This piece joins a robot's tool adapter to the two rails of a block gripper, on a robot with only 1.3 kg of payload to spare. Measured from the flange axis, the adapter above has a 30 mm spigot 4 mm long, a 6 mm pin and seven M6 screws in eight equal steps on a 63 mm circle, with the pin on the +y side, and a face 76 mm across; the rails below are 45 mm wide with centre lines at y = ±44 mm and M8 nuts in their upper slots, whose 20 mm screws must clamp 9 mm. Other parts on the rails leave x = −330 to +222 mm free, a 4 mm sensor lead must cross under the plate at x = 70 mm, and a line clip needs an M6 thread near (−180, 36); the load is 1,100 N with acceleration, and 200 are needed a year.

Weight decides this plate. It is 6061-T6 flat bar, 520 × 135 × 20 mm, milled, drilled in a jig and anodised.

Eight pockets from below, 16 mm deep, leave a 4 mm skin with 6 mm ribs along the middle and both edges. They remove 551 cm³, or 1.5 kg, which is more than the payload to spare. Solid metal stays under the adapter, from x = −48 to +48 mm, and at the rail screws at x = −207 and +113 mm.

If the outer screw pair took all 1,100 N, the moment at the solid middle would be 1,100 × 159 = 175 Nm. The ribbed section has 25,600 mm⁴, so its lower edge sees 175,000 × 14.5 / 25,600 = 99 MPa, less than half the yield strength.

The rail screws are sunk 11 mm, which leaves the 9 mm to clamp. A 6 × 6 mm groove takes the sensor's lead.

CAD program (FreeCAD, mm):

```python
"""Top plate. The origin is on the flange axis at the robot flange's face, 24 mm above the plate; z points up."""

import math
import FreeCAD as App
import Part
from FreeCAD import Vector

PITCH = {3: 0.5, 4: 0.7, 5: 0.8, 6: 1, 8: 1.25, 10: 1.5, 12: 1.75, 16: 2}
CLEAR = {3: 3.4, 4: 4.5, 5: 5.5, 6: 6.6, 8: 9, 10: 11, 12: 13.5, 16: 17.5}
SINK = {4: 8, 5: 10, 6: 11, 8: 15, 10: 18, 12: 20, 16: 26}
P_CLIP_HX = 16
TOOL_PCD = 63
TOOL_PIN = 6
ADAPTER_H = 24
ADAPTER_PILOT = 30
TOP_L, TOP_W, TOP_T, TOP_CORNER = 520, 135, 20, 22
TOP_WAY_X, TOP_WAY, TOP_CLIP = 70, 6, (-180, 52)  # the groove for the switch's lead, and the tool leads' last clip
TOP_SCREWS, TOP_POCKETS, TOP_SKIN, TOP_RIB, TOP_POCKET_R = 160, ((-283, -220), (-168, -48), (48, 100), (126, 189)), 4, 6, 8  # ribbed underneath, to lighten the gripper
ROW_X = -47  # middle of the row of clamps
RAIL_Y = 44
RAIL_TOP = -ADAPTER_H - TOP_T
SLOT_CLAMP = 9  # what an M8 x 20 clamps on to a slot nut
UP, DOWN = Vector(0, 0, 1), Vector(0, 0, -1)
POINT = 0.5 / math.tan(math.radians(59))  # a drill's point, per mm of diameter


def circle(pcd, count, z=0, start=0):
    """Places on a bolt circle."""
    angles = [math.radians(start + 360 * k / count) for k in range(count)]
    return [Vector(pcd / 2 * math.cos(a), pcd / 2 * math.sin(a), z) for a in angles]


def tapped(places, m, thread):
    pitch = PITCH[m]
    d, depth = m - pitch, thread + round(3 * pitch)
    tools = []
    for p in places:
        tools.append(Part.makeCylinder(m / 2, thread, p, DOWN))
        tools.append(Part.makeCylinder(d / 2, depth, p, DOWN))
        tools.append(Part.makeCone(d / 2, 0, POINT * d, p + DOWN * depth, DOWN))
    return tools


def clearance(places, m, depth, sunk, way=DOWN):
    tools = []
    for p in places:
        tools.append(Part.makeCylinder(CLEAR[m] / 2, depth + 1, p, way))
        tools.append(Part.makeCylinder(SINK[m] / 2, sunk, p, way))
    return tools


def reamed(places, d, depth):
    return [Part.makeCylinder(d / 2, depth, p, DOWN) for p in places]


def top_pocket(x0, x1, side):
    width = TOP_W / 2 - 1.5 * TOP_RIB
    y0 = TOP_RIB / 2 if side > 0 else -TOP_RIB / 2 - width
    pocket = Part.makeBox(x1 - x0, width, TOP_T - TOP_SKIN, Vector(x0, y0, RAIL_TOP))
    return pocket.makeFillet(TOP_POCKET_R, [e for e in pocket.Edges if e.BoundBox.ZLength > 1])


TOP_PLAN = [(ROW_X + x * a, y * b) for x, y, turn in ((1, -1, 1), (1, 1, -1), (-1, 1, 1), (-1, -1, -1)) for a, b in [(TOP_L / 2 - TOP_CORNER, TOP_W / 2), (TOP_L / 2, TOP_W / 2 - TOP_CORNER)][::turn]]
TOP_HOLES = [
    *clearance(circle(TOOL_PCD, 8, RAIL_TOP, 90)[1:], 6, TOP_T, 7, UP),  # ISO 9409-1-63
    *clearance([Vector(ROW_X + x, y, -ADAPTER_H) for x in (-TOP_SCREWS, TOP_SCREWS) for y in (-RAIL_Y, RAIL_Y)], 8, TOP_T, TOP_T - SLOT_CLAMP),
    *reamed(circle(TOOL_PCD, 8, -ADAPTER_H, 90)[:1], TOOL_PIN, TOP_T + 2),
    *tapped([Vector(TOP_CLIP[0], TOP_CLIP[1] - P_CLIP_HX, -ADAPTER_H)], 6, 13),
    *reamed([Vector(0, 0, -ADAPTER_H)], ADAPTER_PILOT, TOP_T + 2),
]

corners = [Vector(x, y, RAIL_TOP) for x, y in TOP_PLAN]
plate = Part.Face(Part.makePolygon(corners + corners[:1])).extrude(Vector(0, 0, TOP_T))
for span in TOP_POCKETS:
    for side in (-1, 1):
        plate = plate.cut(top_pocket(*span, side))
plate = plate.cut(Part.makeBox(TOP_WAY, TOP_W, TOP_WAY, Vector(TOP_WAY_X - TOP_WAY / 2, -TOP_W / 2, RAIL_TOP)))
for hole in TOP_HOLES:
    plate = plate.cut(hole)

result = plate.removeSplitter()
Part.show(result)
```
